Design the swinging finger of a small indoor robot gripper that picks up thin parts and 20 mm blocks. Taking the jaw servo's output axis and mid-plane as datum, it is turned by a 19.2 mm horn whose face is 18.3 mm to the left, and steadied by an idler horn 18.3 mm to the right that can slide outward a little; each has four M3 threads, 2.5 deep, on a 14 mm circle, the driven one's centre screw has a 5.6 mm head that stands 1.5 mm proud, and the servo's square nose between them points up, reaching 10.1 mm above the axis and 12.35 ahead of it and behind, with the case going on below. It swings from 10° below level, where its tip meets a level pad 28.2 mm below the axis and up to 80 mm ahead, to 100° above, past a housing wall 12.5 mm behind the axis and 6.8 high; the servo stalls at 1.91 N m, and 3,000 jaws are needed a year.

Two horns call for a fork, and I print fork and finger as one PLA piece. It lies on the fork's flat back, so the layers run along prongs and finger. From about 33 mm ahead of the axis the finger's back rises off the bed at only 10 to 35°, so it needs support there, as do the prongs' round ends.

The nose's corner sweeps √(10.1² + 12.35²) = 16.0 mm, so the bar that joins the prongs starts at 16.5. The prongs are 10.8 mm in radius: enough to surround the horns, and at 100° they still pass the housing wall by about 0.4 mm. The horn seats are 36.9 mm apart for horns at 36.6, which lets the fork slide on before the screws draw the idler out. At stall each driven screw carries 1.91 / (4 × 0.007) = 68 N.

The finger arches down to its tip, so on a 20 mm block the tip presses and the rest stays clear. Stall gives 1.91 / 0.08 = 24 N there. At 32 mm from the axis that makes 24 × 48 / 800 = 1.4 MPa if solid. Six small blind holes run along the back.

The model, in CadQuery:

```python
"""Moving jaw. A short fork over both horns of the jaw servo and its finger, in one piece."""

import math

import cadquery as cq

J6_X, J6_Z = 23.4, 20.2
RANGES = dict(pan=(-110, 110), lift=(-104, 100), elbow=(-103.5, 90.5), pitch=(-95, 95), roll=(-157, 163), grip=(-10, 100))
HORN_D = 19.2
HORN_FACE = 18.3
HORN_PCD = 14
FIT = 0.2
M3_CLEAR, M3_BORE, M3_FLOOR, KEY_D = 3.4, 6, 3.5, 3.5
HORN_PILOT, FORK_PLAY = 0.9, 0.3  # a horn's seat is so deep; a fork is so much wider than its horns, and its screws draw the idler out along the boss
FORK_HALF, HORN_AT = HORN_FACE - HORN_PILOT, {1: HORN_FACE, -1: HORN_FACE + FORK_PLAY}
GROOVE_W, GROOVE_DEPTH = 5.8, 1.7  # for the horn's centre screw
LINK_T = 24
HAND_FRONT = 41
HAND_HALF = 23
HAND_BOTTOM = -35
JAW_R = 10.8
JAW_HALF = 22.8
JAW_BAR = 16.5
JAW_NECK = 24
GRIP_Z, GRIP_STEP, GRIP_PADS = -8, 1, (10, 20)  # the gripping faces meet at GRIP_Z, and step back at these distances from the tip
FIXED_FINGER = [(39, 14, -34, GRIP_Z, 4), (52, 11.5, -30, GRIP_Z, 4), (65, 9.5, -26, GRIP_Z, 4), (78, 7.8, -22, GRIP_Z, 3.5), (91, 6.2, -17.5, GRIP_Z, 3), (104, 4.6, -12, GRIP_Z, 2.5)]
MOVING_FINGER = [(20, 11, -4, 12, 3), (32, 10.2, -4.5, 11, 3), (45, 9.2, -5.5, 8.5, 3), (57, 8, -8, 5, 3), (70, 6.5, -13, -1, 3), (82, 4.8, -15, -9.5, 2.5)]
FINGER_EDGE, FINGER_NOSE = 0.8, 4
PIN_HOLE_D, PIN_HOLE_DEPTH = 1.5, 3
MOVING_HOLES = (26, 9, 6)
SIDES = (1, -1)


def outline(corners):
    """A polygon through (u, v) or (u, v, radius) corners."""
    face = cq.Face.makeFromWires(cq.Wire.makePolygon([cq.Vector(*c[:2]) for c in corners], close=True))
    for u, v, radius in (c for c in corners if len(c) == 3):
        corner = min(face.Vertices(), key=lambda vertex: (vertex.Center() - cq.Vector(u, v)).Length)
        face = face.fillet2D(radius, [corner])
    return face


def slab(corners, half):
    """An outline in plan, extruded to both sides of the XY plane."""
    face = outline(corners).moved(cq.Location((0, 0, -half)))
    return cq.Workplane(obj=cq.Solid.extrudeLinear(face, cq.Vector(0, 0, 2 * half)))


def both_sides(corners):
    """Closes half an outline by its mirror image across the first axis."""
    return corners + [(c[0], -c[1], *c[2:]) for c in reversed(corners) if c[1]]


def across(y):
    """A workplane across the horns' axis."""
    return cq.Workplane("XZ", origin=(0, y, 0))


def fork_holes(part, reach=22):
    """In each prong a seat, into which the horn slides until it stops on the axis, and four M3 seats; in the driven one a groove for the horn's centre screw."""
    mouth, seat_d = FORK_HALF + FORK_PLAY, HORN_D + 2 * FIT
    lead_d = seat_d + 4 * FORK_PLAY
    spot = HORN_PCD / 2 * math.sqrt(0.5)
    for side in SIDES:
        horn = HORN_AT[side]
        seat = across(side * mouth).center(-LINK_T / 2, 0).slot2D(LINK_T + seat_d, seat_d).extrude(-side * (horn - mouth))
        lead = (
            across(side * (mouth - 2 * FORK_PLAY))
            .center(-LINK_T / 2, 0)
            .slot2D(LINK_T + lead_d, lead_d)
            .workplane(offset=-side * 2 * FORK_PLAY)
            .slot2D(LINK_T + seat_d, seat_d)
            .loft()
        )
        screws = across(side * (horn - 0.5)).rarray(2 * spot, 2 * spot, 2, 2).circle(M3_CLEAR / 2).extrude(-side * (M3_FLOOR + 0.5))
        part = part.cut(seat).cut(lead).cut(screws)

        # Holes that point toward the printer's up, so that they need no support.
        c = M3_BORE / 2 * math.sqrt(0.5)
        drop = (
            across(side * (horn + M3_FLOOR))
            .moveTo(c, -c)
            .lineTo(0, -2 * c)
            .lineTo(-c, -c)
            .threePointArc((0, M3_BORE / 2), (c, -c))
            .close()
            .extrude(-side * (reach - M3_FLOOR))
        )
        for x in (-spot, spot):
            for z in (-spot, spot):
                part = part.cut(drop.translate((x, 0, z)))

    groove = (
        across(HORN_FACE - 1)
        .center(-LINK_T / 2, 0)
        .slot2D(LINK_T + GROOVE_W, GROOVE_W)
        .extrude(-(GROOVE_DEPTH + 1))
        .faces(">Y")
        .edges()
        .chamfer(1.1)
    )
    key = across(HORN_FACE).circle(KEY_D / 2).extrude(-reach)
    return part.cut(groove).cut(key)


def finger(rows, at):
    """A smooth finger along x with a round tip and a gripping face cut to steps; the moving finger arches above the steps, so only its tip is cut flat. at is the hand's frame with the jaws shut."""
    root, tip, (first, second) = rows[0][0], rows[-1][0], (FIXED_FINGER[-1][0] - pad for pad in GRIP_PADS)
    sections = []
    for x, half, low, high, above in rows:
        section = outline([(-half, low, FINGER_EDGE), (half, low, FINGER_EDGE), (half, high, above), (-half, high, above)])
        place = cq.Location(cq.Plane((x, 0, 0), (0, 1, 0), (1, 0, 0)))
        sections.append(section.moved(place).outerWire())
    blade = cq.Workplane(obj=cq.Solid.makeLoft(sections))
    nose = [(root - 1, HAND_HALF), (tip - 2 * FINGER_NOSE, 2.5 * FINGER_NOSE), (tip - 0.2, FINGER_NOSE / 2, FINGER_NOSE)]
    blade = blade.intersect(slab(both_sides(nose), -HAND_BOTTOM))
    face = [(first + 20, 0), (first, 0), (first - GRIP_STEP, GRIP_STEP), (second, GRIP_STEP), (second - GRIP_STEP, 2 * GRIP_STEP),
            (HAND_FRONT + 6, 2 * GRIP_STEP), (HAND_FRONT, -GRIP_STEP), (HAND_FRONT, -8), (first + 20, -8)]
    grip = across(HAND_HALF).polyline([(x, GRIP_Z + depth) for x, depth in face]).close().extrude(2 * HAND_HALF)
    return blade.cut(cq.Workplane(obj=grip.val().moved(at)))


shut = (cq.Location((J6_X, 0, J6_Z)) * cq.Location((0, 0, 0), (0, 1, 0), -RANGES["grip"][0])).inverse
plan = [(-LINK_T, JAW_HALF), (JAW_BAR + 2, JAW_HALF, 4), (JAW_NECK, FORK_HALF - 3, 4), (JAW_NECK, 3 - FORK_HALF, 4), (JAW_BAR + 2, -JAW_HALF, 4), (-LINK_T, -JAW_HALF),
        (-LINK_T, -FORK_HALF), (JAW_BAR, -FORK_HALF, 2), (JAW_BAR, FORK_HALF, 2), (-LINK_T, FORK_HALF)]
side_view = (
    across(JAW_HALF)
    .moveTo(0, JAW_R)
    .threePointArc((-JAW_R, 0), (0, -JAW_R))
    .lineTo(LINK_T + 4, -JAW_R)
    .lineTo(LINK_T + 4, JAW_R)
    .close()
    .extrude(2 * JAW_HALF)
)
jaw = slab(plan, JAW_R).intersect(side_view)
# all edges but the smooth ones: the upright ones, and those where the prongs' round ends begin
jaw = jaw.edges("not |Z").filter(lambda e: abs(e.Center().x) > 0.1).chamfer(0.5)
jaw = fork_holes(jaw, reach=6)
jaw = jaw.union(finger(MOVING_FINGER, shut))
jaw = jaw.cut(cq.Workplane("XY", origin=(0, 0, JAW_R)).rect(200, 4 * HAND_HALF).extrude(LINK_T))

first, pitch, count = MOVING_HOLES
spots = []
for k in range(count):
    x = first + k * pitch
    line = cq.Edge.makeLine(cq.Vector(x, 0, LINK_T), cq.Vector(x, 0, -LINK_T))
    spots.append((x, 0, max(v.Z for v in line.intersect(jaw.val()).Vertices())))
for x, y, z in spots:
    jaw = jaw.cut(cq.Workplane("XY", origin=(x, y, z - PIN_HOLE_DEPTH)).circle(PIN_HOLE_D / 2).extrude(PIN_HOLE_DEPTH + 1))

result = jaw
```
